Provide the rear locating point of a wafer slide: a host machine's 12 mm pin drops into it from above.

- Datum: the ball screw's axis, and the rear face of the slide's rear plate. Right, up and back are positive.
- Pin: at 42 right and 19 back, reaching down to 35 up. It only locates.
- Slide's body: the host locates it from below with two 5 mm dowels, at 28 right, 188 and 278 ahead of the rear plate's rear face.
- Rear plate: M5 threads at (20, 41.5) and (54, 41.5), 10.5 deep.
- A belt case stands in the way. It reaches 33 right and 35 up, with an 8 mm corner radius, and runs 38 back.
- To its right, the drive plate's top edge lies at 17 up, for the first 18 back. A 3.5 mm fillet joins it to the case.
- Indoor use; 200 pieces a year.

The pin stands beside the belt case while one of the two threads lies above it, so the block is an L that steps over the case. It keeps 0.5 mm clear at the side and on top, with an 8.5 mm inner radius to match. A small bevel at the lower inner corner misses the drive plate's fillet. The underside lies at 17.5 up, 0.5 mm above the drive plate's edge: at 17 up it would touch, and small errors in either could push the block's holes off their threads.

The block is 57 x 38.5 mm and 38 mm deep, level with the end of the belt case. The pin's slot is milled from the top, 12 mm H7 wide, 13 mm long along the slide and 25 mm deep, so it reaches 31 up and the pin never bottoms.

Two M5 x 40 screws enter from the rear in 7 mm counterbores and catch 9 mm of thread. Their 5.5 mm holes let the block shift about 0.25 mm sideways onto the pin before it is tightened; along the slide it cannot shift. No dowel fixes it.

The slot leaves the pin 0.5 mm each way along the slide. The body's dowels already fix the slide lengthways, the nearer one 207 mm from the pin, and an h6 pin has at most 0.03 mm of play in a round H7 bore; an error of 0.1 mm in that distance would keep it out.

6061-T6 suits this light duty, and the profile is milled from the rear.

CAD program (FreeCAD, mm):

```python
"""Drive block. X counts right and Y up from the ball screw's axis; Z runs forward from the block's rear face, which lies 38 behind the rear plate."""

import FreeCAD as App
import Part
from FreeCAD import Vector

CLEARANCE = {2: 2.4, 3: 3.4, 4: 4.5, 5: 5.5}
COUNTERBORE = {3: 6.5, 4: 8, 5: 9.5}

DRIVE_T = 18
HOOD_T = 20
CASE_X, CASE_TOP_H, CASE_R = 33, 35, 8
WING_TOP_H = 17
BLOCK_X0, BLOCK_X1, BLOCK_TOP_H, BLOCK_T = 5, 62, 56, DRIVE_T + HOOD_T
BLOCK_STEP_X, BLOCK_STEP_H, BLOCK_RELIEF = CASE_X + 0.5, CASE_TOP_H + 0.5, 3.5  # it steps over the belt case
BLOCK_LOW_H = WING_TOP_H + 0.5  # clear of the drive plate's edge
BLOCK_OUTLINE = [(BLOCK_STEP_X + BLOCK_RELIEF, BLOCK_LOW_H), (BLOCK_X1, BLOCK_LOW_H), (BLOCK_X1, BLOCK_TOP_H), (BLOCK_X0, BLOCK_TOP_H), (BLOCK_X0, BLOCK_STEP_H),
                 (BLOCK_STEP_X, BLOCK_STEP_H), (BLOCK_STEP_X, BLOCK_LOW_H + BLOCK_RELIEF)]
BLOCK_SLOT_X, BLOCK_SLOT_W, BLOCK_SLOT_L = 42, 12, 13  # H7 wide, long along the slide; it takes a locating pin of the host
BLOCK_SLOT_DEPTH, BLOCK_SPOTS, BLOCK_SINK = 25, [(20, 41.5), (54, 41.5)], 7

corners = [Vector(x, y, 0) for x, y in BLOCK_OUTLINE]
block = Part.Face(Part.makePolygon(corners + corners[:1])).extrude(Vector(0, 0, BLOCK_T))
step = Vector(BLOCK_STEP_X, BLOCK_STEP_H, BLOCK_T / 2)
block = block.makeFillet(CASE_R + 0.5, [e for e in block.Edges if (e.CenterOfMass - step).Length < 0.01])

# the pin's slot
mouth = Vector(BLOCK_SLOT_X, BLOCK_TOP_H, BLOCK_T / 2)
r = BLOCK_SLOT_W / 2
half = BLOCK_SLOT_L / 2 - r
a = mouth + Vector(-r, 0, -half)
b = mouth + Vector(r, 0, -half)
c = mouth + Vector(r, 0, half)
d = mouth + Vector(-r, 0, half)
slot = Part.Wire([
    Part.Arc(a, mouth + Vector(0, 0, -half - r), b).toShape(),
    Part.LineSegment(b, c).toShape(),
    Part.Arc(c, mouth + Vector(0, 0, half + r), d).toShape(),
    Part.LineSegment(d, a).toShape(),
])
block = block.cut(Part.Face(slot).extrude(Vector(0, -BLOCK_SLOT_DEPTH, 0)))
rim = [e for e in block.Edges
       if e.BoundBox.YMin > BLOCK_TOP_H - 0.01 and (e.CenterOfMass - mouth).Length < BLOCK_SLOT_L]
block = block.makeChamfer(0.3, rim)  # lead-in for the pin

for x, y in BLOCK_SPOTS:
    at = Vector(x, y, 0)
    block = block.cut(Part.makeCylinder(CLEARANCE[5] / 2, BLOCK_T, at))
    block = block.cut(Part.makeCylinder(COUNTERBORE[5] / 2, BLOCK_SINK, at))

result = block
Part.show(result)
```
